Lockable arms hold by pressing a steel ball into its socket. This part does the pressing. Datum: the ball's centre, measured up the arm's tube.

- Ball: 50 mm across, hardened.
- The tube has a 41 mm bore that starts at 20 mm.
- In half the places a needle thrust washer, 12 to 26 mm across, bears on the part at 38 mm, and a 12 mm screw end reaches in to 35.5 mm. In the others a 12 mm rod pushes at 35 mm.
- Force: up to 12.5 kN. Friction on the ball helps the lock.
- When the force goes, the ball must come free by itself.
- A ring occupies the space below 15 mm, outside 41.6 mm diameter.
- Greased. 200 a year, the same part in every place.

One piston serves both places if its top takes either neighbour. The flat face at 38 mm carries the thrust washer. A recess in it, 12.2 mm across and 3 mm deep, leaves the screw end 0.5 mm free, or seats the rod.

The ball sits in a cone that touches it on a 32 mm circle. A cone is easier to turn true than a matching sphere, and always touches on a known line. Its wall stands 50° off the axis, far above the 8.5° at which greased steel would stick, so the ball lets go. At full force the contact carries 12.5 / sin 50° = 16.3 kN over 101 mm, about 160 N per mm. That calls for heat-treated 42CrMo4, nickel plated.

The body is 40.9 mm across and 22 mm long, of which 18 mm is guided in the bore. Between cone and recess 9 mm of solid steel remain.

The lip below the cone is bored to 39 mm. At 16 mm it clears the ball by 0.29 mm all round, and its wall is 0.95 mm. A bore of 38.46 mm would clear the ball by only 0.02 mm, so a small turning error would let the ball touch there and not on the 32 mm circle.

The model, in build123d:

```python
"""Ball piston."""

import math
from build123d import *

LEAD_IN = 0.5
BALL_R = 25
HOLD_BORE_R = 20.5
PUSH_D = 12
PISTON_Z = (16, 38)
CUP_ANGLE = 50
LIP_R = 19.5  # clears the ball, which so touches only the cone
ROD_SEAT = 3


def sin(angle):
    return math.sin(math.radians(angle))


def cos(angle):
    return math.cos(math.radians(angle))


def tan(angle):
    return math.tan(math.radians(angle))


def outline(*corners):
    """A face through corners (x, y); a third number rounds that corner, or chamfers it if it is negative."""
    points, edges, marks = [Vector(c[0], c[1]) for c in corners], [], []
    for k, (p, corner) in enumerate(zip(points, corners)):
        a, b = (points[k - 1] - p).normalized(), (points[(k + 1) % len(points)] - p).normalized()
        size, half = corner[2] if len(corner) > 2 else 0, a.get_angle(b) / 2
        back = size / tan(half) if size > 0 else -size
        marks.append((p + a * back, p + b * back))
        if size > 0:
            edges.append(Edge.make_three_point_arc(marks[-1][0], p + (a + b).normalized() * (size / sin(half) - size), marks[-1][1]))
        elif size:
            edges.append(Edge.make_line(*marks[-1]))
    edges += [Edge.make_line(a[1], b[0]) for a, b in zip(marks, marks[1:] + marks[:1]) if (a[1] - b[0]).length > 1e-6]
    face = Face(Wire.combine(edges)[0])
    return face if face.normal_at().Z > 0 else -face


def turned(*corners, at=Location(), mode=Mode.ADD):
    """Revolves a half section (radius, height) about the z of a place."""
    revolve(at * (Plane.XZ * outline(*corners)), Axis(at.position, Plane(at).z_dir), mode=mode)


low, high = PISTON_Z
cup = lambda z: (BALL_R - z * sin(CUP_ANGLE)) / cos(CUP_ANGLE)
with BuildPart() as piston:
    turned((0, BALL_R + 1), (cup(BALL_R + 1), BALL_R + 1), (LIP_R, (BALL_R - LIP_R * cos(CUP_ANGLE)) / sin(CUP_ANGLE)), (LIP_R, low), (HOLD_BORE_R - 0.05, low), (HOLD_BORE_R - 0.05, high, -LEAD_IN),
           (PUSH_D / 2 + 0.1, high), (PUSH_D / 2 + 0.1, high - ROD_SEAT), (0, high - ROD_SEAT))

result = piston.part
```
